Ten stainless tubes, 12 mm outside with a 1.5 mm wall, end flush at the drive end of a chain conveyor. They lie in pairs, 30.75 mm either side of y = 0, ±85 and ±170 mm. This part ties their ends and keeps the running chains from dragging the plastic wear caps off them. Each cap is 17 mm wide, reaches from 4.5 mm below the tube's axis to 12 mm above it, and is dragged forward with about 27 N. Chain hinges pass 3 mm above the tube axes. A wheel of 68 mm radius turns on an axis 75 mm ahead of the tube ends and 56 mm below them; side frames stand at y = ±247 mm. It gets wet. We build 40 conveyors a year, with one of these in each.

One straight bar across all ten tubes does both jobs. It is 304 flat bar, 10 x 5 mm, sawn to length and welded to the tube ends, with no other work on it.

The height is set by what passes above. The top edge stands 1 mm over the tube axes, which leaves 2 mm under the chain hinges and still overlaps the lower 5.5 mm of each cap. At 27 N on roughly 28 mm² of cap the pressure is about 1 MPa, easy for the plastic. The lower edge hangs 3 mm below the tubes, which gives the weld a ledge.

At 418.5 mm long the bar reaches exactly to the outer edges of the outermost caps and stays well inside the frames. Its 5 mm thickness leaves about 16 mm to the wheels' rims.

The part in CadQuery (millimetres):

```python
"""Rail stop. Ties the rails' ends, and keeps the chains from dragging the wear strips into the sprockets."""

import cadquery as cq

CHAINS = 5
CHAIN_STEP = 85
TRACK_W = 44.5
CHAIN_Y = [(k - (CHAINS - 1) / 2) * CHAIN_STEP for k in range(CHAINS)]
WEAR_W = 17
RAIL_Y = [y + s * (TRACK_W + WEAR_W) / 2 for y in CHAIN_Y for s in (-1, 1)]


stop = (
    cq.Workplane("XY", origin=(0, 0, -9))
    .box(5, 2 * RAIL_Y[-1] + WEAR_W, 10, centered=(False, True, False))
)

result = stop
```
